This plunger sets a vacuum slit's width. Datum: its axis, y = 0 at the beam, positive toward the drive, at mid-travel. It travels ±3.75 mm.

- Two sprung 3 mm posts touch its sides at y = 0. Moving it fully toward +y must spread their centres evenly from 6.78 to 8.28 mm off the axis.
- A flat anvil pushes at y = 68.25. A sprung pivot, 1.5 mm thick, returns it from y = −45 with 37 to 59 N.
- Guide bores, 8 mm: y = 48.7 to 73, with air beyond and vacuum inside, and −43 to −36.
- A fixed 3 mm pin at y = −32 ends 2.5 mm from the axis, lamp side.
- The beam crosses it: slit 3 × 20 mm, 19.4 mm ahead, f/6.5.

Room: it enters through a 14 mm bore. Stay within 8 mm ahead of the axis, and 5.5 mm behind it for y = 18 to 34. Sixty a year.

Each post must move 1.5 mm in 7.5 mm of travel, so the side slopes 1 in 5. A 9 mm taper from 13.8 to 10.2 mm covers the stroke with at least 0.4 mm over at each end, and still passes the 14 mm bore.

Posts and guides rub on it, so I turn it from 420, mill it, harden it, then grind taper and both 7.97 mm journals together to keep them on one axis.

The beam needs about 3.5 mm either side of centre at the plunger's rear. A slot 7.5 mm wide and 38 mm long passes it at both ends of travel. A 3.1 mm keyway on the fixed pin keeps the slot facing the beam.

One greased O-ring, 5.5 × 1.5 mm, sits in a groove of 5.65 mm root diameter, squeezed about 21%; it stays in the upper bore throughout. The drive end is a dome of 20 mm radius, so a slightly tilted anvil still pushes near the axis. A 1.6 mm hole takes the pivot.

The model, in build123d:

```python
"""Cone plunger. The cone spreads the posts at the level of its axis, and is ground with both journals. Light passes through the slot,
which the keyway keeps upright; the keyway also vents the spring's room.

The model's z is the y of the text above, from the same zero; its x points to the lamp."""

from math import sqrt
from build123d import *

RUN = 0.03
FLAT = 63
SLIT = 1.08
SLIT_MAX = 3
SLOPE, CONE_D, TAPER_L, HEEL_L, TAIL_L = 0.2, 12, 9, 22, 47.5
LIGHT_SLOT, KEYWAY_W, KEYWAY_FLOOR, KEYWAY_END = (38, 7.5), 3.1, 1.7, -27
GUIDE_D, WAIST_D, PISTON_L, DOME_R, PIVOT_D, PIVOT_DEPTH = 8, 7.7, 10, 20, 1.6, 2.5
ROOT_D = 5.65
ROOT_W = 2
HEEL_D, TOE_D, ROD_D = CONE_D + SLOPE * TAPER_L, CONE_D - SLOPE * TAPER_L, GUIDE_D - RUN
STROKE, LIFT = SLIT_MAX / (2 * SLOPE), SLIT / (2 * SLOPE)
CONE_Y = LIFT - STROKE / 2
NUT_FLOOR = 11
COLLAR_T = 2
SCREW_Y = FLAT + NUT_FLOOR - STROKE + LIFT - COLLAR_T
PLUNGER_L = SCREW_Y - CONE_Y
PLUNGER_RING = PLUNGER_L - PISTON_L / 2
ROD_END_D = 7.2
ROD_LEAD = 1
DOME = [(d, PLUNGER_L - DOME_R + sqrt(DOME_R ** 2 - d ** 2 / 4)) for d in (0, ROD_END_D / 2, ROD_END_D)]
PLUNGER_SIDE = [DOME[-1], (ROD_D, DOME[-1][1] - ROD_LEAD), (ROD_D, PLUNGER_L - PISTON_L), (WAIST_D, PLUNGER_L - PISTON_L - ROD_LEAD),
                (WAIST_D, HEEL_L + ROD_LEAD), (TOE_D, HEEL_L), (TOE_D, TAPER_L / 2), (HEEL_D, -TAPER_L / 2), (HEEL_D, -HEEL_L),
                (ROD_D, -HEEL_L - 2 * ROD_LEAD), (ROD_D, ROD_LEAD - TAIL_L), (ROD_END_D, -TAIL_L)]
DOWN = (Align.CENTER, Align.CENTER, Align.MAX)
FLIP = Rot(180, 0, 0)


def turned(*corners):
    with BuildPart() as piece:
        with BuildSketch(Plane.XZ):
            Polygon(*[(d / 2, z) for d, z in corners], align=None)
        revolve(axis=Axis.Z)
    return piece.part


def sleeve(bore, d, start, end):
    return turned((bore, start), (d, start), (d, end), (bore, end))


def hole(d, depth):
    Cylinder(d / 2, depth, align=DOWN, mode=Mode.SUBTRACT)


def ring_groove(z):
    add(sleeve(ROOT_D, GUIDE_D, z - ROOT_W / 2, z + ROOT_W / 2), mode=Mode.SUBTRACT)


with BuildPart() as plunger:
    with BuildSketch(Plane.XZ):
        with BuildLine():
            ThreePointArc(*[(d / 2, z) for d, z in DOME])
            Polyline(*[(d / 2, z) for d, z in PLUNGER_SIDE], (0, -TAIL_L), DOME[0])
        make_face()
    revolve(axis=Axis.Z)
    ring_groove(PLUNGER_RING)
    with BuildSketch(Plane.YZ):
        SlotOverall(*LIGHT_SLOT, rotation=90)
    extrude(amount=HEEL_D, both=True, mode=Mode.SUBTRACT)
    with BuildSketch(Plane.YZ.offset(KEYWAY_FLOOR)):
        SlotCenterPoint((0, -TAIL_L), (0, KEYWAY_END), KEYWAY_W)
    extrude(amount=GUIDE_D, mode=Mode.SUBTRACT)
    with Locations(Pos(0, 0, -TAIL_L) * FLIP):
        hole(PIVOT_D, PIVOT_DEPTH)

result = plunger.part
```
